The raised deck at the right of a lapping machine carries the column from which the upper plate hangs. Datum: plate axis, floor z = 0.

It lies on 50 mm rails with tops at z = 1036. One runs along the rear at y = 415 to 465, another crosses at x = 695 to 745. The column's foot sits at z = 1060, centred at x = 623.5, y = 360. Its flange is 240 mm across, with eight M16 screws on a 200 mm circle and two 10 mm dowels fitted after alignment. The column brings a moment of 3.4 kN m from the hanging plate. Hoses and cables rise inside it.

A splash guard of 555 mm radius about the plate axis passes up beside the deck and is lifted by hand.  Covers below have their outer faces at y = ±482 and x = 1062; water must drip clear of them. A slurry hose passes at (595, 170), air hoses at (672, 215).

One per machine, 60 yearly.

The column needs a stiff, true seat. The deck is S235 plate, cut to outline and welded to the rails. Only then is it faced and tapped for the column, because welding would spoil a seat made earlier. The two dowel holes wait until the column stands true, and are then drilled and reamed through its flange and the deck together; the program shows them at their nominal places.

Its 24 mm thickness gives M16 a thread of 1.5 diameters. Four of the eight screws lie over rails, where no nut could be reached, so all are tapped into the plate. The hanging plate pulls the hardest-loaded one with 3.4 x 10⁶ x 100 / (8 x 100²/2) = 8.5 kN, or 54 MPa.

An 80 mm hole leads hoses and cables into the column and stays 15 mm short of the rear rail. Two 25 mm holes pass the other hoses.

The left side is cut to a 580 mm radius, which leaves 25 mm round the splash guard. At front, rear and right the deck overhangs the covers by 8 mm, so water drips outside them.

CAD program (FreeCAD, mm):

```python
"""High deck. x and y count from the plate axis; z = 0 is its underside, 1036 above the floor."""

from math import cos, radians, sin

import FreeCAD as App
import Part
from FreeCAD import Vector

TIGHT = 0.02
HIGH_DECK_T = 24
STEP_X = 350
DECK_X1 = 1070
DECK_Y = 490
DECK_CUT_R = 580
HOSE_HOLES = [(595, 170), (672, 215)]
ARM_ANGLE, ARM_REACH = 30, 720
COLUMN = (ARM_REACH * cos(radians(ARM_ANGLE)), ARM_REACH * sin(radians(ARM_ANGLE)))
COLUMN_DOWELS = (100, 2, 0)
COLUMN_BOLTS = (100, 8, 22.5)


def polar(r, angle):
    return r * cos(radians(angle)), r * sin(radians(angle))


def circle_of(r, count, first=0, about=(0, 0)):
    return [(about[0] + x, about[1] + y) for x, y in (polar(r, first + 360 * k / count) for k in range(count))]


def block(x0, x1, y0, y1, z0, z1, r):
    """A box from z0 to z1 with upright edges of radius r."""
    box = Part.makeBox(x1 - x0, y1 - y0, z1 - z0, Vector(x0, y0, z0))
    upright = [e for e in box.Edges if e.BoundBox.ZLength > (z1 - z0) / 2]
    return box.makeFillet(r, upright)


def drill(shape, d, z0, z1, at):
    return shape.cut([Part.makeCylinder(d / 2, z1 - z0, Vector(x, y, z0)) for x, y in at])


deck = block(STEP_X, DECK_X1, -DECK_Y, DECK_Y, 0, HIGH_DECK_T, r=3)
# The cylinder's seam is turned to -x, clear of the deck
round_cut = Part.makeCylinder(DECK_CUT_R, HIGH_DECK_T).rotated(Vector(0, 0, 0), Vector(0, 0, 1), 180)
deck = deck.cut(round_cut)
deck = drill(deck, 80, 0, HIGH_DECK_T, [COLUMN])
deck = drill(deck, 16, 0, HIGH_DECK_T, circle_of(*COLUMN_BOLTS, COLUMN))
deck = drill(deck, 10 - TIGHT, 0, HIGH_DECK_T, circle_of(*COLUMN_DOWELS, COLUMN))
deck = drill(deck, 25, 0, HIGH_DECK_T, HOSE_HOLES)

result = deck
Part.show(result)
```
